The front of a play bench has a slider that a toddler moves through five counting places, 27.7 mm apart. Your part is the fixed strip behind it that shows the places. Datum: the middle of its front face.

The strip shows in an opening of 140.8 x 23 mm. The wall's outer face is 0.6 mm in front of the datum and its inner face 1.6 mm behind. The slider is a strap that runs over and under the strip, with 19.5 mm between its two sides. It also crosses the strip 0.3 mm in front of the datum and 3.55 mm behind it. The circuit board for its contacts stands 8.1 mm behind the datum. The slider is 38 mm long behind the strip, and its feet there stop 0.3 mm short of the board. Behind the wall, pairs of ribs stand from 74.5 to 76.7 mm on either side, with 10.2 mm between upper and lower. More ribs back the ends at 3.6 mm depth. The top and bottom body shells close over the ends.

A pull on the slider goes into the wall; the strip only has to stand a pushing thumb. 100,000 a year.

A strap has to pass above and below the strip along its whole travel, so the strip can be held only at its ends. It is 140 x 19 mm, which leaves 0.25 mm to the slider on each edge and 2 mm to the opening for the strap.

Each end narrows to a 10 mm neck that sits between the ribs, then widens to a T 16 mm high. The T hooks past the ribs and stops the strip sliding sideways. These ends are only 1.4 mm thick and lie 2 mm back, so they sit behind the wall and can't be pulled out.

The middle is 3.4 mm thick, which is all that the slider leaves, and in ABS that is too soft for a thumb. The end ribs are 150 mm apart, and the slider backs the strip only where it stands. With the slider at one end, 111 mm are left free: 10 N in the middle of that bends an ABS strip some 2 mm, and about 30 N sinks it onto the board 4.7 mm behind it. Near an end, 30 N brings the 1.4 mm neck to some 40 MPa, where ABS yields. So the strip is die-cast in zinc: 50 N bends it less than 1 mm, and puts some 70 MPa on the neck, where zinc bears over 200. It weighs 55 g, where ABS would weigh 9 g. Circle, heart, triangle, square and star mark the places, sunk 0.5 mm into a field that is itself 0.25 mm deep, where the slider doesn't rub them. The strip is cast flat with a straight pull. Its front rim has a 0.3 mm round, and tumbling takes the edge off the rest.

The ribs behind the ends are still too weak for that thumb. They are ABS, 2.2 mm deep, and hang 10 mm free from the top shell, so that about 15 N on one of them makes it yield. The designers of the two shells are asked to back each end from above and below instead, with ribs that meet at mid-height and are 5 mm wide, widened away from the slider. With 50 N at one end, each of its two ribs then takes 25 N on a free length of 5 mm, which is some 15 MPa. Neck and T are flush at the back, so the strip fits these ribs as it is.

CAD program (FreeCAD, mm):

```python
"""Number panel, die-cast in zinc and tumbled."""

import math
import FreeCAD as App
import Part
from FreeCAD import Vector

DRAFT = 1.0  # degrees: outside faces
PANEL_W = 140
PANEL_H = 19
STEP = 27.7
PANEL_BACK = -3.4
SLIDER_HALF = 19
PANEL_HOLD = 2 * STEP + SLIDER_HALF + 0.12
PANEL_NECK, PANEL_HEAD, PANEL_RIB, PANEL_TAB = 10, (5, 16), 2.2, -2  # each end is a T that hooks behind ribs of the top and bottom shells


def polar(r, angle, at=(0, 0)):
    return at[0] + r * math.cos(math.radians(angle)), at[1] + r * math.sin(math.radians(angle))


def disc(d):
    return Part.Face(Part.Wire(Part.makeCircle(d / 2)))


def rounded(w, h, r):
    x, y = w / 2 - r, h / 2 - r
    return belt([(x, -y, r), (x, y, r), (-x, y, r), (-x, -y, r)])


def belt(circles):
    """The outline that runs anticlockwise round circles (x, y, r); a negative r is a hollow bend."""
    runs = []
    for (x, y, r), (u, v, s) in zip(circles, circles[1:] + circles[:1]):
        normal = math.degrees(math.atan2(v - y, u - x) - math.acos((r - s) / math.hypot(u - x, v - y)))
        runs.append((Vector(*polar(r, normal, (x, y)), 0), Vector(*polar(s, normal, (u, v)), 0), normal))
    edges = []
    for (x, y, r), before, after in zip(circles, runs[-1:] + runs, runs):
        sweep_angle = (after[2] - before[2]) % math.copysign(360, r)
        middle = Vector(*polar(r, before[2] + sweep_angle / 2, (x, y)), 0)
        edges.append(Part.Arc(before[1], middle, after[0]).toShape())
        edges.append(Part.LineSegment(after[0], after[1]).toShape())
    return Part.Face(Part.Wire(edges))


def outline(corners):
    """A polygon anticlockwise through corners (x, y, radius)."""
    points = [Vector(x, y, 0) for x, y, _ in corners]
    circles = []
    for corner, before, at, after in zip(corners, points[-1:] + points, points, points[1:] + points[:1]):
        a, b = (at - before).normalize(), (after - at).normalize()
        r = math.copysign(corner[2], a.cross(b).z)
        centre = at + Vector(-a.y - b.y, a.x + b.x, 0) * (r / (1 + a.dot(b)))
        circles.append((centre.x, centre.y, r))
    return belt(circles)


def drafted(w, h, z0, z1, x=0, angle_x=DRAFT, angle_y=DRAFT):
    """A block w by h at z0, narrowing up to z1 by a draft angle in x and in y."""
    dx = (z1 - z0) * math.tan(math.radians(angle_x))
    dy = (z1 - z0) * math.tan(math.radians(angle_y))
    # makeWedge narrows along y, so the block is turned upright
    block = Part.makeWedge(-w / 2, 0, -h / 2, -h / 2 + dy, -w / 2 + dx,
                           w / 2, z1 - z0, h / 2, h / 2 - dy, w / 2 - dx)
    return block.rotated(Vector(0, 0, 0), Vector(1, 0, 0), 90).translated(Vector(x, 0, z0))


def drafted_plate(w, h, r, z0, z1):
    """A plate with round corners, narrowing up to z1 by the draft angle."""
    x, y = w / 2 - r, h / 2 - r
    r1 = r - (z1 - z0) * math.tan(math.radians(DRAFT))
    corner = Part.makeCone(r, r1, z1 - z0, Vector(0, 0, 0), Vector(0, 0, 1), 90)
    parts = [drafted(2 * x, h, z0, z1, angle_x=0)]
    for k, (u, v) in enumerate([(x, y), (-x, y), (-x, -y), (x, -y)]):
        parts.append(corner.rotated(Vector(0, 0, 0), Vector(0, 0, 1), 90 * k).translated(Vector(u, v, z0)))
    return drafted(w, 2 * y, z0, z1, angle_y=0).multiFuse(parts).removeSplitter()


def pocket(face, mouth, floor, x=0, y=0):
    return face.translated(Vector(x, y, floor)).extrude(Vector(0, 0, mouth - floor))


def make_number_panel():
    star = outline([(*polar(3.9 if k % 2 else 8, 90 + 36 * k, (0, -0.6)), 0.5) for k in range(10)])
    heart = belt([(0.36 * x, 0.36 * y - 0.5, 0.36 * r) for x, y, r in [(0, -16, 2), (10, 7, 12), (0, 19, -2), (-10, 7, 12)]])
    marks = [disc(13.5), heart, outline([(-9, -6.5, 1.2), (9, -6.5, 1.2), (0, 8.5, 1.2)]), rounded(13.5, 13.5, 2), star]

    panel = drafted_plate(PANEL_W, PANEL_H, 8, PANEL_BACK, 0)
    rim = [e for e in panel.Edges if e.CenterOfMass.z > -0.01]
    panel = panel.makeFillet(0.3, rim)  # no sharp metal rim for small fingers

    head = PANEL_HOLD + PANEL_RIB + 0.15
    neck = drafted(2 * head + 1, PANEL_NECK, PANEL_BACK, PANEL_TAB, angle_x=0)
    heads = [drafted(*PANEL_HEAD, PANEL_BACK, PANEL_TAB, x=side * (head + PANEL_HEAD[0] / 2)) for side in (-1, 1)]
    panel = panel.multiFuse([neck] + heads).removeSplitter()

    panel = panel.cut(pocket(rounded(PANEL_W - 2.6, PANEL_H - 2.6, 8 - 1.3), 0, -0.25))
    for k, mark in enumerate(marks):
        panel = panel.cut(pocket(mark, -0.25, -0.75, x=(k - 2) * STEP))
    return panel


result = make_number_panel()
Part.show(result)
```
